This part covers a welded deck frame, 1,120 (x) by 1,400 mm (y), of 30 mm wide tube with 5 mm corner radii. It keeps chips off the electrics below. Datum is the frame's centre. These pass through it:

- M6 rail screws: x = −414.2, −99.8, 129.8, 444.2; y = ±45, ±685.
- 16 mm bolt sleeves, flush with its top: x = −414.2, 444.2; y = −350, −140, 350.
- Stop pins, 12 × 32 mm with an 8 mm flag toward +y: x = −507, 34.5; y = ±335; M6 screws at (−11, 31) and (7, −31) from each.
- Chains 13.5 mm wide, 152 mm over both runs: x = 15, y = ±652.
- 25 mm grommets: x = −515, −13 with y = −175, 495; and x = 339.4, y = ±638.
- M6 rivet nuts: x = 15, y = ±605.

A floor liner needs M4 threads at x = −455, −90, 485; y = ±90, ±570. 60 a year.

The tubes below carry the load and the rails stand over them, so the sheet only has to close the deck and brace it in its plane. I use 2 mm DC01, laser-cut with all its holes, welded on and coated with the frame.

It measures 1,108 × 1,388 mm. Its edge lies 6 mm inside the frame, just past the tubes' rounded corners, which leaves a flat land for the weld.

Screws that reach the weldment get 9 mm holes for M6, since the frame pulls as it is welded. The sleeves, which take the deck bolts' clamping force, get 17.5 mm holes. Each stop has a 16 × 44 mm slot, 2 mm clear of pin and flag all round. The chain slots are 171 × 21.5 mm, which leaves 4 mm beside the chain and about 9 mm at the ends. The liner's M4 rivet nuts take 6 mm holes.

The two M6 rivet nuts, 9 mm across, go through 9.6 mm holes into the tubes below. That is only 0.3 mm clear all round, too little for a frame that pulls: if the tubes were drilled beforehand, the nuts might not go in. So I ask the tubes' designer to leave out the 9 mm holes for them, and the 6.6 mm holes in the lower walls that let the nuts' bolts pass. Both are drilled after welding, before the coating: the 9 mm holes through the sheet's holes, and the 6.6 mm holes in line with them in the same setting. The model below shows the sheet alone.

CAD program (CadQuery, mm):

```python
"""Deck sheet."""

import cadquery as cq

BOTH = (1, -1)
WIDE = {4: 5.5, 5: 7.0, 6: 9.0}  # holes that take up a weldment's scatter
NUT_HOLE = {4: 6, 5: 7, 6: 9}
SKIN = 2


def grid(us, vs):
    return [(u, v) for u in us for v in vs]


BODY_L = 1400
TUBE_R = 5
MID_POST_Y, TOP_BEAM_Y = -140, 350
TOP_BEAMS_Y = (-TOP_BEAM_Y, MID_POST_Y, TOP_BEAM_Y)
DECK_W = 1120
DECK_TUBE_W = 30
DECK_OFF = 15
LANE_RAIL_L = 536
LANE_RAIL_T = 12
SECTION_GAP = 8
OUTER_RAIL_Y, INNER_RAIL_Y = (BODY_L - DECK_TUBE_W) / 2, 45
SECTIONS_X = [DECK_OFF + s * (LANE_RAIL_L + SECTION_GAP) / 2 for s in BOTH]
CHAIN_PITCH = 9.525
CHAIN_W = 13.5
ROLLER_PITCH = 11 * CHAIN_PITCH
RAIL_BOLTS_X = (-1.5 * ROLLER_PITCH, 1.5 * ROLLER_PITCH)
BEARERS_X = (SECTIONS_X[0] + RAIL_BOLTS_X[1], SECTIONS_X[1] + RAIL_BOLTS_X[0])
ROLLER_Y = INNER_RAIL_Y + LANE_RAIL_T / 2
ROWS = (601, 618)
MIDDLE_GAP = SECTIONS_X[0] - SECTIONS_X[1] - 4 * ROLLER_PITCH
MOTOR_BEAM_Y = 605
CRUSH_D = 16
GUARD_W = 68
STRIP_T = 12
BLOCK_W = 130
LANE_Y = (BLOCK_W / 2 + OUTER_RAIL_Y - GUARD_W - STRIP_T) / 2
STOPS_X = (-507, 34.5)
STOP_T = 12
STOP_W = 32
STOP_SCREWS = [(-11, 31), (7, -31)]
FLAG_OUT = 8
STOP_LEADS_X, STOP_LEADS_Y = (-515, -13), [s * LANE_Y + 160 for s in BOTH]
LINER_SCREWS_X = (-455, -90, 485)
LINER_SCREWS_Y = (90, 570)
LEAD_HOLE = 25
RISER_AT = (SECTIONS_X[0] + ROLLER_PITCH / 2, 638)


def round_holes(points, d):
    """Cutters for round holes through the sheet."""
    return cq.Workplane("XY").pushPoints(points).circle(d / 2).extrude(SKIN)


def openings(centres, w, h, r=3):
    return cq.Workplane("XY").pushPoints(centres).rect(w, h).extrude(SKIN).edges("|Z").fillet(r)


DECK_BOLTS = grid(BEARERS_X, TOP_BEAMS_Y)
RAIL_BOLTS_ACROSS = [x + dx for x in SECTIONS_X for dx in RAIL_BOLTS_X]
STOPS = grid(STOPS_X, (-LANE_Y, LANE_Y))


def stop_seat(sheet, points, screw_hole):
    """Cuts the way for a stop's pin and flag, and its two screw holes."""
    ways = [(x, y + FLAG_OUT / 2) for x, y in points]
    screws = [(x + u, y + v) for x, y in points for u, v in STOP_SCREWS]
    return sheet.cut(openings(ways, STOP_T + 4, STOP_W + FLAG_OUT + 4, 5)).cut(round_holes(screws, screw_hole))


def liner_screws(s, rows=LINER_SCREWS_X):
    return grid(rows, [s * y for y in LINER_SCREWS_Y])


sheet = (
    cq.Workplane("XY")
    .box(DECK_W - 2 * TUBE_R - 2, BODY_L - 2 * TUBE_R - 2, SKIN, centered=(True, True, False))
    .edges("|Z")
    .fillet(3)
    .cut(round_holes(DECK_BOLTS, CRUSH_D + 1.5))
)
sheet = stop_seat(sheet, STOPS, WIDE[6])
sheet = sheet.cut(round_holes(grid(STOP_LEADS_X, STOP_LEADS_Y), LEAD_HOLE))
for s in BOTH:
    sheet = (
        sheet.cut(round_holes(grid(RAIL_BOLTS_ACROSS, (s * INNER_RAIL_Y, s * OUTER_RAIL_Y)), WIDE[6]))
        .cut(round_holes([(DECK_OFF, s * MOTOR_BEAM_Y)], NUT_HOLE[6] + 0.6))  # the tube is drilled through it after welding
        .cut(round_holes([(RISER_AT[0], s * RISER_AT[1])], LEAD_HOLE))
        .cut(round_holes(liner_screws(s), NUT_HOLE[4]))
        .cut(openings([(DECK_OFF, s * (ROLLER_Y + ROWS[0]))], MIDDLE_GAP + 46, CHAIN_W + 8, 6))  # for the drive chain
    )

result = sheet
```
